Design the bottom shell of a toy robot's drive unit; 50,000 a year, indoor use. Datum: the output axis at mid-width, y rearward, z up.

- The gear case sits on it at z = -13.5, from y = -51.9 to 19.9. Four 2.9 mm screws with 5.5 mm heads come from below at x = ±23.5, y = -47.5 and 15.5. Round each, a spigot of the case, 5.5 mm across, reaches 1 mm below that face.
- It holds a board 33 × 64.5 × 1.2 mm, with screws at (-13.5, 5) and (13.5, -14). The board's rear edge is at y = 18, and its eye socket stands 1.5 mm beyond.
- USB-C (x = -10), eye socket (x = 1) and a sliding switch (x = 11, 2 mm travel) are reached from behind, a 9.9 mm wide battery socket from the front.
- Pins for 4.9 mm holes enter both sides at z = -24, y = -32, -16 and 0, and the floor at (±24, -40).
- Room: x = ±28.1, down to z = -28.1.
- A stall twists the unit by 0.27 N m about the axis.

This is an open box full of holes in five directions, so I mould it in ABS, with slides for the sides and rear. Walls are 1.5 mm.

The board rests 6.8 mm above the underside. That gives its screws 5.8 mm pilots and leaves 1 mm of floor below them. Two plain pillars, across from the screws, share the support. The board must go in forward and then slide back, so that the eye socket enters its window; 3.9 mm is free ahead of it. USB and eye get closed windows. The switch and the battery socket get notches open at the rim, so that the switch's grip and the socket can drop in from above.

Each pin hole sits in its own block or tube on the floor, open behind its land so that a pin's bead can snap out. If the base alone took the stall, the outer two of its side holes, 32 mm apart on each side, would hold it as a couple, with 0.27 / (2 × 0.032) = 4.2 N on each.

The case screws' heads sink into posts that are joined to the walls.

The part in CadQuery (millimetres):

```python
"""Unit base. Holds the board, and takes the four screws' heads."""

import math
import cadquery as cq

PITCH = 8
BEAM_W = 7.4
BEAM_H = 7.8
HALF = BEAM_H / 2
HOLE_D = 4.9
RECESS_D = 6  # takes a pin's collar or lip; 0.2 under the system's, for the wall beside it
RECESS = 0.75
LAND = 2.9  # parallel length of a hole on each side of the mould's split
LIP_D = 5.3
DRAFT = 0.6  # degrees, on all deep walls
SLOPE = math.tan(math.radians(DRAFT))
LIP_ROOM = 2.9  # radius left free behind a hole that is cored from one side
UNIT_W = 55.8
BASE_FRONT = -51.9
UNIT_REAR = 19.9
UNIT_BOTTOM = -27.9
TRAY_Z = -13.5  # where the tray, the gear case's lower half, sits on the base
WALL = 1.5
RUN = 0.2  # play of the switch's slider
POST_INSET, POST_D = 4.4, 7
POSTS = [(x * (UNIT_W / 2 - POST_INSET), y) for x in (-1, 1) for y in (BASE_FRONT + POST_INSET, UNIT_REAR - POST_INSET)]
SCREW_SEAT = TRAY_Z - 2.5
BASE_SIDE_HOLES = (-4, -2, 0)
BASE_HOLES = [(-3, -5), (3, -5)]
BOARD_T = 1.2
BOARD_REAR = 28
BOARD_AT = (0, UNIT_REAR - WALL - 0.4 - BOARD_REAR, UNIT_BOTTOM + 6.8)
BOARD_HOLES = [(-13.5, 15), (13.5, -4)]
USB_X, EYE_X, SWITCH_X = -10, 1, 11  # along its rear edge
BATTERY_SOCKET, EYE_SOCKET = (9.9, 11.5, 6.1), (5.9, 7.6, 4.8)
WINDOW_Z = BOARD_AT[2] + BOARD_T + 1.7
SWITCH_TRAVEL = 2
SLIDER_NECK = 5
SLIDER_H = 6
SLIDER_Z = TRAY_Z - RUN - SLIDER_H / 2
PILOT_DEPTH = 5.8  # for the small screws


def pin_hole(spot, way):
    """What is cut for a pin. The hole is cored from one side, drafted, and ends open at its land."""
    profile = [
        (0, -LAND - 0.1),
        (HOLE_D / 2, -LAND - 0.1),
        (HOLE_D / 2, -0.1),
        (HOLE_D / 2 + 0.04, LAND),
        (RECESS_D / 2 - 0.05, HALF - RECESS),
        (RECESS_D / 2 + 0.03, HALF + 0.1),
        (0, HALF + 0.1),
    ]
    hole = cq.Workplane("XZ").polyline(profile).close().revolve(360, (0, 0, 0), (0, 1, 0))
    return cq.Workplane(obj=hole.val().moved(cq.Plane(spot, (0, 1, 0), way).location))


def tub(front, floor, rim):
    """An open box from that front to the unit's rear, and from its floor up to its rim."""

    def block(inset, radius):
        width, length = UNIT_W - 2 * inset, UNIT_REAR - front - 2 * inset
        depth = rim - floor - inset
        draft = SLOPE * depth
        top = cq.Sketch().rect(width, length).vertices().fillet(radius)
        foot = cq.Sketch().rect(width - 2 * draft, length - 2 * draft).vertices().fillet(radius - draft)
        return (
            cq.Workplane("XY")
            .placeSketch(top, foot.moved(cq.Location(cq.Vector(0, 0, -depth))))
            .loft()
            .translate((0, (front + UNIT_REAR) / 2, rim))
        )

    return block(0, 2.5).cut(block(WALL, 1))


def rib(x0, x1, y0, y1, top, foot):
    """A wall with these sizes at its top, drafted down (or up) to its foot."""
    width, length = abs(x1 - x0), abs(y1 - y0)
    draft = SLOPE * abs(foot - top)
    return (
        cq.Workplane("XY", origin=((x0 + x1) / 2, (y0 + y1) / 2, top))
        .rect(width, length)
        .workplane(offset=foot - top)
        .rect(width + 2 * draft, length + 2 * draft)
        .loft()
    )


def cones(spots, r0, r1, z0, z1):
    """Upright cones, with radius r0 at z0 and r1 at z1."""
    way = cq.Vector(0, 0, math.copysign(1, z1 - z0))
    cone = cq.Solid.makeCone(r0, r1, abs(z1 - z0), cq.Vector(0, 0, z0), way)
    return cq.Workplane("XY").pushPoints(spots).eachpoint(lambda loc: cone.moved(loc), True)


def pillar(spots, d, top, foot):
    """Round bosses, d across at their top and drafted toward their foot."""
    return cones(spots, d / 2, d / 2 + SLOPE * abs(foot - top), top, foot)


def side_holes(body, steps, z, floor):
    """Pin holes in both side walls, each in a low block on the floor."""
    inner = 3 * PITCH - LAND
    top = z + HALF - 0.2
    for side in (-1, 1):
        for j in steps:
            y = j * PITCH
            x = side * (inner - 0.6)
            body = (
                body.union(rib(side * inner, side * (UNIT_W / 2 - 1), y - BEAM_W / 2, y + BEAM_W / 2, top, floor))
                .cut(pin_hole((side * 3 * PITCH, y, z), (side, 0, 0)))
                .cut(rib(x - 0.65, x + 0.65, y - LIP_ROOM, y + LIP_ROOM, z - LIP_ROOM, z - LIP_ROOM + PITCH))
            )
    return body


def end_holes(body, spots, z, floor, rim):
    """Pin holes through the floor, each in a tube, with room for the pin's lip from there to the rim."""
    spots = [(i * PITCH, j * PITCH) for i, j in spots]
    inner = z + LAND
    body = body.union(pillar(spots, BEAM_W - 0.2, inner, floor))
    for x, y in spots:
        body = body.cut(pin_hole((x, y, z), (0, 0, -1)))
    return body.cut(pillar(spots, LIP_D + 0.1, inner, rim + 1))


def posts(body, d, top, floor, front):
    """The screws' posts, each joined fully to the walls beside it."""
    body = body.union(pillar(POSTS, d, top, floor))
    for x, y in POSTS:
        side, end = math.copysign(UNIT_W / 2 - 1, x), min((front + 1, UNIT_REAR - 1), key=lambda wall: abs(wall - y))
        body = body.union(rib(x - math.copysign(d / 2 - 0.1, x), side, y, end, top, floor))
        body = body.union(rib(x, side, y + math.copysign(d / 2 - 0.1, y - end), end, top, floor))
    return body


def rear_window(x, z, width, height, radius):
    """A rounded opening through the rear wall."""
    return (
        cq.Workplane("XY")
        .box(width, 2 * (WALL + 0.2), height)
        .edges("|Y")
        .fillet(radius)
        .translate((x, UNIT_REAR, z))
    )


floor = UNIT_BOTTOM + WALL - 0.3
board_x, board_y, board_z = BOARD_AT
stands = [(board_x + x, board_y + y) for x, y in BOARD_HOLES]

base = tub(BASE_FRONT, UNIT_BOTTOM, TRAY_Z)
base = posts(base, POST_D + 1, TRAY_Z, floor, BASE_FRONT)
base = base.union(pillar(stands, 4.8, board_z, floor))
base = base.union(pillar([(-x, y) for x, y in stands], 3, board_z, floor))
base = side_holes(base, BASE_SIDE_HOLES, -3 * PITCH, floor)
base = end_holes(base, BASE_HOLES, -3 * PITCH, floor, TRAY_Z)
base = base.cut(pillar(POSTS, 5.9, SCREW_SEAT, UNIT_BOTTOM - 0.1))
base = (
    base.copyWorkplane(cq.Workplane("XY", origin=(0, 0, TRAY_Z)))
    .pushPoints(POSTS)
    .cboreHole(3.2, 5.7, 1.1, PITCH / 2)  # seat for the tray's spigot
)
base = base.cut(cones(stands, 0.89, 0.82, board_z, board_z - PILOT_DEPTH))

# For a USB-C plug's body and the eye's socket
base = base.cut(rear_window(USB_X, WINDOW_Z, 12.5, 6.6, 2))
base = base.cut(
    rear_window(EYE_X, board_z + BOARD_T + EYE_SOCKET[2] / 2, EYE_SOCKET[0] + 0.8, EYE_SOCKET[2] + 0.8, 0.5)
)

notch = BATTERY_SOCKET[0] / 2 + 0.4
base = base.cut(rib(-notch, notch, BASE_FRONT - 1, BASE_FRONT + WALL + 1, board_z + BOARD_T - 0.4, 0))
way = (SLIDER_NECK + SWITCH_TRAVEL) / 2
base = base.cut(
    rib(SWITCH_X - way, SWITCH_X + way, UNIT_REAR - WALL - 1, UNIT_REAR + 1, SLIDER_Z - SLIDER_H / 2 - RUN, 0)
)

result = base
```
